A compact air cylinder needs a cap for its closed end, 1,500 a year. Take the inner face as datum, with angles from the right as seen from the rod end. The piston stops on this face. From its back a 16 mm hub sticks out 9.8 mm, with a 6 mm fillet at the root, and must find room in the cap. A tube 40.4 mm outside enters 2 mm deep, its coned mouth closing over a 37 × 1.2 mm O-ring. Four No. 10-32 screws at 27° and every 90° on a 46.7 mm circle reach 11.4 mm in and pull 1.66 kN each. Customers may also bolt on here, with two No. 10-24 screws at 45° and 225° on a 49.3 mm circle. A 1/8 NPT fitting enters from the left, but we lack taper-thread tooling. Air reaches 13.8 bar, stop blows 5.1 kN. Room: 56 mm square, 16 mm deep.

The port sets the thickness. Its straight 1/8-27 NPSF thread is 10.05 mm across, and 1.3 mm of wall on each side makes 12.7 mm. It stops 8 mm deep, because a longer hole would run into the tube's groove, now 0.9 mm away.

The hub gets a pocket 18 mm across and 10.3 mm deep, which clears its end by 0.5 mm. A 3 mm chamfer at the mouth clears the fillet by 0.4 mm. The floor left is 2.4 mm; as a clamped disc at 13.8 bar it sees 0.75 × 1.38 × 9² / 2.4² = 15 MPa.

The clamping screws thread straight into the cap, with over two diameters engaged, so no nuts show on the rear face. I use 6061-T6 from 2 in square bar, milled from both faces and anodised. Two 2.4 mm drillings bring air from the port to a 0.8 mm relief under the piston.

The model, in build123d:

```python
"""Rear cap."""

from collections import namedtuple
from math import radians, tan
from build123d import *

INCH = 25.4
Thread = namedtuple("Thread", "d pitch drill")  # major diameter, pitch, tap drill
mount_thread = Thread(0.19 * INCH, INCH / 24, 3.8)  # No. 10-24 UNC
tie_thread = Thread(0.19 * INCH, INCH / 32, 4.05)  # No. 10-32 UNF
port_thread = Thread(10.05, INCH / 27, 8.75)
seal_lead = 20  # degrees, where tube and rod enter their rings
side = 2 * INCH
rear_t = 0.5 * INCH
bar_corner = 0.4
edge_break = 0.25
lead_in = 0.3
mount_circle = 1.94 * INCH
mount_angle = 45
mount_count = 2
tie_circle = 1.84 * INCH
tie_angle = 27
tie_count = 4
thread_mouth = 5.3
tube_od = 40.4
seat_d = tube_od + 0.05  # slip fit
seat_depth = 2
spigot_d = 37.25
seat_lead = 30  # degrees, on the spigot and the seat
port_rise = 15  # above the axis, clear of the ties
port_inset = rear_t / 2  # from each cap's outer face; the wall takes a fitting tightened to 5 N m with sealant
port_depth = 8  # full thread: a fitting is hand-tight at 3.5 and wrench-tight at 6.3
port_drill_depth = port_depth + 0.8  # room for the threading tool
port_mouth = 10.4
passage_d = 2.4
passage_x = -2  # where the passage turns toward the piston
passage_over = 1.2  # each drilling runs past the other's axis
relief_d = 33
relief_depth = 0.8
drill_point = 140  # degrees
hub_d = 16
hub_h = 9.8  # how far the hub sticks out from the piston's back
hub_pocket_d = hub_d + 2
hub_pocket_depth = hub_h + 0.5
hub_pocket_mouth = 3  # a chamfer that clears the hub's fillet
DOWN = (Align.CENTER, Align.CENTER, Align.MAX)


def tie_places():
    return PolarLocations(tie_circle / 2, tie_count, tie_angle, rotate=False)


def mount_places():
    return PolarLocations(mount_circle / 2, mount_count, mount_angle, rotate=False)


def point_length(d):
    return d / 2 / tan(radians(drill_point / 2))


def lead_rise(length, angle=seal_lead):
    return length * tan(radians(angle))


def half_section(points):
    """A closed outline of (radius, z) points, to be revolved about Z."""
    with BuildSketch(Plane.XZ) as section:
        with BuildLine():
            Polyline(*points, close=True)
        make_face()
    return section.sketch


def drilling(d, depth):
    """What a drill takes out, from z = 0 down."""
    with BuildPart() as tool:
        revolve(half_section([(0, 0), (d / 2, 0), (d / 2, -depth), (0, -depth - point_length(d))]), Axis.Z)
    return tool.part


def countersink(d):
    """A 90 degree mouth, from z = 0 down."""
    with BuildPart() as tool:
        Cone(0, d / 2, d / 2, align=DOWN)
    return tool.part


def cap_blank(thickness, way, recess=0):
    """What both caps share. The inner face is z = 0, and the metal lies toward way (+1 or -1) along Z; the piston stops at the depth recess."""
    inner = Plane(origin=(0, 0, 0), z_dir=(0, 0, -way))
    outer = Plane(origin=(0, 0, way * thickness), z_dir=(0, 0, way))
    port = Plane(origin=(-side / 2, port_rise, way * (thickness - port_inset)), z_dir=(-1, 0, 0))
    lead, floor = lead_rise(lead_in, seat_lead), recess + seat_depth
    seat = half_section([(r, way * depth) for r, depth in [
        (0, -1), (0, recess + relief_depth), (relief_d / 2, recess + relief_depth), (relief_d / 2, recess),
        (spigot_d / 2 - lead, recess), (spigot_d / 2, recess + lead_in), (spigot_d / 2, floor),
        (seat_d / 2, floor), (seat_d / 2, lead_in), (seat_d / 2 + lead, 0), (seat_d / 2 + lead, -1)]])
    port_hole = drilling(port_thread.drill, port_drill_depth)
    cross_passage = drilling(passage_d, side / 2 + passage_x + passage_over)
    axial_passage = drilling(passage_d, thickness - port_inset + passage_over)
    port_sink, mount_sink = countersink(port_mouth), countersink(thread_mouth)
    with BuildPart() as cap:
        with BuildSketch():
            RectangleRounded(side, side, bar_corner)
        extrude(amount=way * thickness)
        chamfer(cap.edges().filter_by(Plane.XY), edge_break)
        # Ring groove for the tube and its seal, the piston's stop ring, and the relief that spreads the air
        revolve(seat, Axis.Z, mode=Mode.SUBTRACT)
        # Port, and the two drillings that join it to the chamber
        with Locations(port):
            Cylinder(port_thread.d / 2, port_depth, align=DOWN, mode=Mode.SUBTRACT)
            add([port_hole, port_sink, cross_passage], mode=Mode.SUBTRACT)
        with Locations(inner.shift_origin((passage_x, port_rise, 0))):
            add(axial_passage, mode=Mode.SUBTRACT)
        # Mounting holes, tapped No. 10-24 through
        with mount_places():
            Hole(mount_thread.d / 2)
            with Locations(inner, outer):
                add(mount_sink, mode=Mode.SUBTRACT)
    return cap.part


blank = cap_blank(rear_t, -1)
tie_sink = countersink(thread_mouth)
hub_pocket = half_section([
    (0, -relief_depth), (hub_pocket_d / 2 + hub_pocket_mouth, -relief_depth), (hub_pocket_d / 2, -relief_depth - hub_pocket_mouth),
    (hub_pocket_d / 2, -hub_pocket_depth), (0, -hub_pocket_depth)])
with BuildPart() as cap:
    add(blank)
    revolve(hub_pocket, Axis.Z, mode=Mode.SUBTRACT)
    with tie_places():
        Hole(tie_thread.d / 2)
        with Locations(Plane.XY, Plane.YX.offset(rear_t)):
            add(tie_sink, mode=Mode.SUBTRACT)

result = cap.part
```
